Sensors inside a sealed SF6 tank send their signals, under 2 V, to a circuit board below it. This part carries six brass pins through the tank's floor.

- It seats from below on a steel boss, whose face is the datum. The boss has a 22.5 mm bore, 12 mm long, and an O-ring of 29 mm mean diameter in its face.
- Four M4 screws on a 43 mm circle, at 45° to the axes, hold it.
- The pins stand on a 12 mm circle and reach 21 mm into the tank and 15 mm out. They are 2 mm thick, with a grooved 3 mm barrel from 10 mm inside to 6 mm outside the face. Crimped sockets push onto both ends.
- Below the boss, a slot 56 mm wide is free.
- Gas at 0.07 MPa pushes it off with 0.07 x 855 mm² = 60 N; before filling, the tank is evacuated. In a fault, the pressure can rise to 0.44 MPa before the tank's bursting disc opens: 0.44 x 855 mm² = 376 N.
- No leak for life, -25 to +40 °C.
- 1,000 a year.

Leakage along the pins matters far more than the gas force: even 376 N is only 94 N on each M4 screw. Six separate feedthroughs would each need a seal against the tank besides the one round the pin. So I cast one epoxy body round all the pins, and a single O-ring seals it to the tank. The six joints between pin and resin remain, and each must be tight. Resin shrinks onto the bare brass and fills the barrels' grooves. Casting under vacuum keeps out bubbles, which could join into a path for the gas.

The body is 20 mm long and covers each barrel with 2 mm of resin at both ends. Between neighbouring barrels, and between them and the plug's side, there is at least 3 mm of resin. The pins stay free for 9 mm inside and 7 mm outside, for their sockets.

A 22 mm plug centres the body in the boss. The flange is 54 mm across, which passes the slot, and 8 mm thick. Its flat face covers the O-ring, and the screw holes lie outside the groove, in air. Plug and flange taper away from that face, so the casting leaves both halves of its mould.

The part in CadQuery (millimetres):

```python
"""Feedthrough, drawn upside down: z = 0 is the boss's face, and +Z points down, out of the tank."""

import cadquery as cq

FEED_D = 54
FEED_L = 12
FEED_PLUG = 22
FEED_FLANGE = 8
FEED_SCREWS = (21.5, 4, 45)
FEED_PINS, FEED_PIN_D, FEED_PIN_IN, FEED_PIN_OUT = (6, 6), 2, 21, 15
FEED_BARREL_D, FEED_BARREL, FEED_GROOVES, FEED_GROOVE_W = 3, (-10, 6), (-6, -2, 2), 2


def make_feed_pin():  # the resin shrinks onto its bare, grooved barrel; crimped sockets push onto both ends
    edges = [FEED_BARREL[0], *[z + s * FEED_GROOVE_W / 2 for z in FEED_GROOVES for s in (-1, 1)], FEED_BARREL[1]]
    p = (
        cq.Workplane("XY", origin=(0, 0, -FEED_PIN_IN))
        .circle(FEED_PIN_D / 2)
        .extrude(FEED_PIN_IN + FEED_PIN_OUT)
        .faces("<Z or >Z")
        .chamfer(0.4)
    )
    for low, high in zip(edges[::2], edges[1::2]):
        p = p.union(cq.Workplane("XY", origin=(0, 0, low)).circle(FEED_BARREL_D / 2).extrude(high - low))
    return p


r, plug, pin = FEED_D / 2, FEED_PLUG / 2, make_feed_pin()
pin_radius, pin_count = FEED_PINS
screw_radius, screw_count, screw_angle = FEED_SCREWS

pins = (
    cq.Workplane("XY")
    .polarArray(pin_radius, 0, 360, pin_count)
    .eachpoint(lambda loc: pin.val().moved(loc))
)

result = (
    cq.Workplane("XZ")
    .polyline([(0, -FEED_L), (plug - 0.5, -FEED_L), (plug, 0), (r, 0), (r - 0.3, FEED_FLANGE), (0, FEED_FLANGE)])
    .close()
    .revolve(360, (0, 0), (0, 1))
    .faces("<Z").edges().fillet(1)
    .faces(">Z").edges().fillet(0.5)
    .cut(pins)
    .faces(">Z").workplane(origin=(0, 0, 0))
    .polarArray(screw_radius, screw_angle, 360, screw_count)
    .hole(4.5)
)
```
